Design the nut that clamps a flared 3/4 in PFA tube onto a PFA fitting's nose, tightened by bare hand.

- Datum: the nose's tip, measured back along the axis.
- Nose: 20 mm across, with a 45 degree cone from 16.4 mm at the tip.
- Flare: 1.4 mm thick on the cone, up to 23.5 mm outside, ending 13 mm back. The tube leaves forwards, 19.05 mm outside.
- Male thread on the fitting: 1 1/8-12 UNF, from 15 to 32.5 mm back.
- Room: 45 mm across; 9 mm ahead of the tip; another nut stands 38 mm back.
- Torque: 1.58 to 2.4 N m, giving up to 710 N of clamping. Leave at least 1.5 mm of travel for retightening.
- Surroundings: acid fumes and splashes, up to 175 C.
- Maker: a fluoropolymer moulder with lathes, walls up to 5.6 mm.
- Quantity: 40,000 a year.

A 45 degree shoulder, 1.4 mm long, presses the flare onto the nose. The hole beside it is 19.35 mm: 0.3 mm over the tube, yet too small for the flare to pass. Its inner edge is rounded so that it does not nick the tube.

Behind the shoulder the bore is 26.5 mm, which clears the cuff by 1.5 mm a side. The thread reaches at least 17 mm in from the mouth, so it still covers the fitting's thread when the nut has used its 2.0 mm of spare travel.

PFA withstands the fumes and moulds well at this volume. A lathe cuts out the gate in the tube hole and finishes the inside, thread included. The mould therefore needs only a plain core, and shoulder and thread run true to each other.

Twelve ribs, 1.9 mm high, give grip: at 38.5 mm across, 2.4 N m takes 62 N a side. The outside has 0.75 degree of draft.

The model, in build123d:

```python
"""Run nut, along z: its mouth is on z = 0 and the tube leaves toward +z.

With the flare clamped, the mouth stands 29.1 mm back from the nose's tip.
Sizes that end in _at, and the functions named so, run forwards from the fitting's centre, 53.5 mm behind that tip.
"""

from math import ceil, radians, tan
from types import SimpleNamespace
from build123d import *

RUN = SimpleNamespace(
    tube=19.05,  # 3/4 x 0.062 in PFA tube to ASTM D6867
    flare_wall=1.4,  # the tube's wall on the cone, thinned by flaring
    bore=16,  # flush with the tube's bore
    neck=24,
    collar=25.7,
    collar_at=19,
    thread=1.125 * IN,  # 1 1/8-12 UNF; its last turn runs out on the collar
    pitch=IN / 12,
    nose=20,  # the size of the 3/4 in flaring mandrel (Flaretek pattern), and so of the cuff's bore
    nose_at=38.5,
    tip_at=53.5,
    nut=38.5,
    nut_length=32,
    nut_thread=17,
    rib_width=4,
    rib_height=1.9,
    torque=(1.58, 2.4),  # N m: the least that seals, and the most that the nose is to take
)
CONE = 45  # nose tip and nut shoulder, from the axis, as on the mandrel
THREAD_FLANK = 30
THREAD_FLAT = 1 / 8  # in pitches, at the roots and at the body's crest
NUT_CREST = 1 / 4  # in pitches
THREAD_PLAY = 0.25  # on the diameter, in the nut
PAST_ROOT = 0.2  # the lead-in chamfers end beyond the roots
TIP_LAND = 0.2  # the seal begins at the bore's edge
NUT_DRAFT = 0.75
RIBS = 12
RIB_ROUND = 1
RIB_ROOT = 0.5
END_ROUND = 0.5
END_WALL = 3.8
END_ROOT = 0.8
SHOULDER = 1.4  # length of the clamping cone
SHOULDER_EDGE = 0.2  # keeps the hole's edge from nicking the tube
HOLE_PLAY = 0.3  # over the tube
DISH_WIDTH = 2.7  # the end face falls toward the tube hole
DISH_DEPTH = 1


def slope(angle):
    return tan(radians(angle))


def hole_radius(port):
    return (port.tube + HOLE_PLAY) / 2


def thread_depth(port, flat=THREAD_FLAT):
    """From the major diameter down to this flat."""
    return (1 - THREAD_FLAT - flat) / 2 * port.pitch / slope(THREAD_FLANK)


def lead_in(port):
    return thread_depth(port) + PAST_ROOT


def nut_bore_radius(port):
    """The crests of the nut's thread, and the room round the cuff behind them."""
    return (port.thread + THREAD_PLAY) / 2 - thread_depth(port, NUT_CREST)


def cone_at(port, radius):
    """Where the nose's cone has this radius."""
    return port.tip_at - (radius - port.bore / 2 - TIP_LAND) / slope(CONE)


def mouth_at(port):
    """Where a nut's mouth stands with no tube in it: its shoulder lies on the bare cone."""
    return cone_at(port, hole_radius(port)) + END_WALL - SHOULDER - port.nut_length


def nut_turns(port):
    """Where each turn of a nut's groove begins, from the mouth: on the crests of the body's thread."""
    first = (port.collar_at + port.pitch / 2 - mouth_at(port)) % port.pitch - port.pitch
    return [first + turn * port.pitch for turn in range(ceil((port.nut_thread - first) / port.pitch))]


def thread_groove(port, radius, opens):
    """One turn about z, with its floor on this radius; it opens outward (1) or inward (-1)."""
    height, narrow = thread_depth(port) + 0.1, THREAD_FLAT * port.pitch / 2
    top, wide = radius + opens * height, narrow + height * slope(THREAD_FLANK)
    with BuildPart() as groove:
        with BuildLine():
            Helix(port.pitch, port.pitch, radius)
        with BuildSketch(Plane.XZ):
            Polygon((radius, narrow), (top, wide), (top, -wide), (radius, -narrow), align=None)
        sweep(is_frenet=True)
    return groove.part


port = RUN

length, hole, bore = port.nut_length, hole_radius(port), nut_bore_radius(port)
floor = length - END_WALL
corner, hole_edge = (bore, floor), (hole, floor + SHOULDER)
barrel = port.nut / 2 - port.rib_height
with BuildPart() as nut:
    # Barrel with grip ribs
    with BuildSketch() as grip:
        Circle(barrel)
        with PolarLocations(barrel, RIBS):
            Rectangle(3 * port.rib_height, port.rib_width)
        Circle(port.nut / 2, mode=Mode.INTERSECT)
        fillet(grip.vertices().group_by(SortBy.DISTANCE, tol_digits=2)[-1], RIB_ROUND)
        fillet(grip.vertices().group_by(SortBy.DISTANCE, tol_digits=2)[0], RIB_ROOT)
    extrude(amount=length)
    draft(nut.faces() - nut.faces().filter_by(Axis.Z), Plane.XY, NUT_DRAFT)
    fillet(nut.faces().sort_by(Axis.Z)[-1].edges(), END_ROUND)
    # Inside
    with BuildSketch(Plane.XZ) as inside:
        Polygon((0, 0), (bore + lead_in(port), 0), (bore, lead_in(port)), corner,  # lead-in and bore
                (hole + SHOULDER * slope(CONE), floor), hole_edge,  # shoulder that clamps the flare
                (hole, length - DISH_DEPTH), (hole + DISH_WIDTH, length), (0, length),  # tube hole and dish
                align=None)
        fillet(inside.vertices().sort_by_distance(corner)[0], END_ROOT)
        fillet(inside.vertices().sort_by_distance(hole_edge)[0], SHOULDER_EDGE)
    revolve(axis=Axis.Z, mode=Mode.SUBTRACT)
    # Thread
    groove = thread_groove(port, (port.thread + THREAD_PLAY) / 2, -1)
    for start in nut_turns(port):
        add(Pos(0, 0, start) * groove, mode=Mode.SUBTRACT)

result = nut.part
```
